A servo motor is bolted to its machine by this end piece, which also carries the fixed shaft bearing and the lip seal. From the mounting face, 82 mm square, a 50 j6 pilot stands 2.5 mm forward and four M6 screws pass on a 95 mm circle with their heads behind; the bearing, 40 mm outside, lies from 9 to 21 mm back, the seal, 28 mm outside, from 1 to 7 mm, and the winding starts at 28.5 mm. At 10 mm back it meets the motor housing's spigot, 76.76 mm across and 4.5 mm long, with a 2.5 x 12 mm dowel 22 mm aside and 36.5 mm below the axis and M4 tie screws at ±35.5 by ±22 mm, whose tips reach 3.5 mm from the mounting face with up to 4 kN each; the bearing brings 433 N radially and 160 N forward, coolant splashes the outside, and 10,000 are made a year.

Ten thousand a year justify a die casting in A380, with 0.5 mm of stock on the turned faces. The bearing seat and a 48 mm hub are turned from behind, and the hub is then the datum for turning the pilot, which keeps pilot and bearing in line.

The forward 160 N goes into a shoulder, open to 35 mm, in front of the bearing's outer ring. A groove behind takes a retaining ring. The hub ends at 26.7 mm, 1.8 mm short of the winding.

Between hub and rim the wall is dished to 3.7 mm, with eight low ribs. The mounting ears are 8 mm thick, and the corners behind them are open for the screw heads.

The tie screws have about 6 mm of full thread. On a 4 mm cylinder, 4 kN is 4,000 / (π × 4 × 6) = 53 MPa. Their drilled holes stop 0.8 mm short of the mounting face, so they open no way through it.

The part in CadQuery (millimetres):

```python
"""Front shield."""

import math
import cadquery as cq

BODY = 82
HALF = BODY / 2
CHANNEL, CHANNEL_R, EDGE_R = 26.6, 6, 1
JOINT_Z = 10  # front shield to stator housing
STOCK = 0.5  # on the machined faces of die castings
TIE_X, TIE_Y = 35.5, 22
TIE_D = 4
PORT_X = 22
PORT_Y = 36.5
FLANGE_T, FLANGE_R = 8, 5
BOLT_CIRCLE, BOLT_HOLE = 95, 6.6
PILOT_D, PILOT_H = 50, 2.5
RECESS_D, RECESS_Z = 42, 1
SEAL = (17, 28, 6)
FRONT_BEARING, FRONT_BEARING_Z = (17, 40, 12, 24.4), 9  # 6203, fixed
FRONT_SEAT_END = FRONT_BEARING_Z + FRONT_BEARING[2]
BORE_GROOVE = (42.5, 1.85)
FRONT_HUB_D, FRONT_HUB_END, SHIELD_WEB, LOBE_CORE = 48, 26.7, 3.7, 3.6
RABBET_D, RABBET_L = 76.8, 4.8
RAW_BORE = 70.5
DOWEL_D = 2.5
DOWEL_DEPTH = 6
DOWEL_AT = (PORT_X, -PORT_Y)


def polar(r, angle):
    return r * math.cos(math.radians(angle)), r * math.sin(math.radians(angle))


def slope(angle):
    return math.tan(math.radians(angle))


def four(x, y):
    return [(x, y), (-x, y), (-x, -y), (x, -y)]


def rabbet_contour(face, way):
    return [(RABBET_D + 0.6, face), (RABBET_D, face + way * 0.8), (RABBET_D, face + way * RABBET_L), (RABBET_D - 1.8, face + way * RABBET_L)]


PILOT = [(PILOT_D - 0.8, -PILOT_H), (PILOT_D, 0.4 - PILOT_H), (PILOT_D, 0)]
SEAL_FLOOR, SHIELD_NECK = RECESS_Z + SEAL[2], 26
SEAL_BORE = [(RECESS_D + 0.6, -PILOT_H), (RECESS_D, 0.3 - PILOT_H), (RECESS_D, RECESS_Z), (SEAL[1] + 0.6, RECESS_Z), (SEAL[1], RECESS_Z + 0.8),
             (SEAL[1], SEAL_FLOOR), (SHIELD_NECK, SEAL_FLOOR)]
FRONT_SEAT = [(FRONT_BEARING[1] + 1, FRONT_HUB_END), (FRONT_BEARING[1], FRONT_HUB_END - 0.8), (FRONT_BEARING[1], FRONT_BEARING_Z),
              (35, FRONT_BEARING_Z), (35, FRONT_BEARING_Z - 0.5), (SHIELD_NECK, FRONT_BEARING_Z - 0.5)]
FRONT_HUB = [(FRONT_HUB_D - 1, FRONT_HUB_END), (FRONT_HUB_D, FRONT_HUB_END - 0.5), (FRONT_HUB_D, JOINT_Z)]  # datum for turning the pilot
TIES, PORTS = four(TIE_X, TIE_Y), four(PORT_X, PORT_Y)
BOLTS = [polar(BOLT_CIRCLE / 2, 45 + 90 * k) for k in range(4)]
PITCH = {2.5: 0.45, 3: 0.5, 4: 0.7, 5: 0.8}
DRILL_POINT = 140
TIE_TAPS = (TIES, JOINT_Z, TIE_D, 7.55)


def drill_depth(d, thread_depth):
    """To the tip of the tap drill."""
    return thread_depth + 1.55 * PITCH[d] + (d - PITCH[d]) / 2 / slope(DRILL_POINT / 2)


def turned(contour, solid=True):
    """A turned contour of (diameter, z); solid closes it on the axis."""
    points = [(d / 2, z) for d, z in contour]
    if solid:
        points = [(0, points[0][1]), *points, (0, points[-1][1])]
    return cq.Workplane("XZ").polyline(list(dict.fromkeys(points))).close().revolve(360, (0, 0, 0), (0, 1, 0))


def rounded(corners):
    """A polygon of (x, y, corner radius)."""
    s = cq.Sketch().polygon([c[:2] for c in corners + corners[:1]])
    for x, y, r in corners:
        if r:
            s = s.reset().vertices(cq.selectors.NearestToPointSelector((x, y, 0))).fillet(r)
    return s.reset()


def all_round(quarter):
    """Corners of the first quadrant, anticlockwise, and their mirror images."""
    upper = quarter + [(-x, y, r) for x, y, r in reversed(quarter)]
    return upper + [(-x, -y, r) for x, y, r in upper]


def placed(tool, places, face):
    shape = tool.val()
    return cq.Workplane("XY", origin=(0, 0, face)).pushPoints(places).eachpoint(lambda loc: shape.moved(loc), True)


def tapped(places, face, d, depth):
    """The room of blind tapped holes."""
    core, tip = d - PITCH[d], drill_depth(d, depth)
    hole = turned([(d, 0), (d, -depth), (core, -depth), (core, core / 2 / slope(DRILL_POINT / 2) - tip), (0, -tip)])
    return placed(hole, places, face)


def cored(places, face, d, depth):
    """The room of tapered core pins."""
    pin = turned([(d - 2 * depth * slope(2.5), -depth), (d, 0)])
    return placed(pin, places, face)


BODY_CORNERS = all_round([(HALF, CHANNEL, EDGE_R), (CHANNEL, CHANNEL, CHANNEL_R), (CHANNEL, HALF, EDGE_R)])


def front_shield_casting():
    top = JOINT_Z + STOCK
    flange = (
        cq.Workplane("XY", origin=(0, 0, -STOCK))
        .placeSketch(cq.Sketch().rect(BODY, BODY).vertices().fillet(FLANGE_R).reset())
        .extrude(FLANGE_T + STOCK, taper=1)
    )
    body = cq.Workplane("XY", origin=(0, 0, -STOCK)).placeSketch(rounded(BODY_CORNERS)).extrude(top + STOCK, taper=1)
    pilot = turned([(PILOT_D + 1, -PILOT_H - STOCK), (PILOT_D + 1.4, 0)])
    # Dish, ribs and bearing hub
    hub = turned([(FRONT_HUB_D + 1.6, top), (FRONT_HUB_D + 0.8, FRONT_HUB_END + STOCK)])
    dish = [(FRONT_HUB_D + 1.6, top, 0), (FRONT_HUB_D + 2.2, SHIELD_WEB, 2), (RABBET_D - 1.6, SHIELD_WEB, 1), (RABBET_D - 0.8, top, 0)]
    dish = cq.Workplane("XZ").placeSketch(rounded([(d / 2, z, r) for d, z, r in dish])).revolve(360, (0, 0, 0), (0, 1, 0))
    ribs = (
        cq.Workplane("XY", origin=(0, 0, SHIELD_WEB - 0.5))
        .polarArray((FRONT_HUB_D + RABBET_D) / 4, 22.5, 360, 8)
        .rect(16, 4)
        .extrude(1.8, taper=10)
    )
    bore = turned([(RECESS_D - 1, -PILOT_H - STOCK), (RECESS_D - 1.6, RECESS_Z - STOCK), (SEAL[1] - 1, RECESS_Z - STOCK), (SEAL[1] - 1.6, SEAL_FLOOR - STOCK),
                   (SHIELD_NECK - 1.4, SEAL_FLOOR - STOCK), (SHIELD_NECK - 1, FRONT_BEARING_Z + STOCK), (FRONT_BEARING[1] - 1.6, FRONT_BEARING_Z + STOCK),
                   (FRONT_BEARING[1] - 0.6, FRONT_HUB_END + STOCK)])
    spare = [at for at in PORTS if at != DOWEL_AT]  # the dowel's hole is too fine for a core pin, and is drilled from the solid
    return (
        flange.union(body)
        .union(pilot)
        .union(hub)
        .cut(dish)
        .union(ribs)
        .cut(bore)
        .cut(cored(BOLTS, FLANGE_T, BOLT_HOLE - 0.6, FLANGE_T + STOCK))
        .cut(cored(TIES, top, 3, 7.5))
        .cut(cored(spare, top, LOBE_CORE, 7.5))
    )


groove = cq.Workplane("XY", origin=(0, 0, FRONT_SEAT_END)).circle(BORE_GROOVE[0] / 2).extrude(BORE_GROOVE[1])

result = (
    front_shield_casting()
    .intersect(turned([*PILOT, (2 * BODY, 0), (2 * BODY, JOINT_Z), *FRONT_HUB[::-1]]))
    .cut(turned([*rabbet_contour(JOINT_Z, -1), (RAW_BORE, JOINT_Z)], solid=False))
    .cut(turned(SEAL_BORE + FRONT_SEAT[::-1]))
    .cut(groove)
    .copyWorkplane(cq.Workplane("XY", origin=(0, 0, JOINT_Z)))
    .pushPoints(BOLTS)
    .hole(BOLT_HOLE)
    .pushPoints([DOWEL_AT])
    .hole(DOWEL_D, DOWEL_DEPTH)
    .cut(tapped(*TIE_TAPS))
)
```
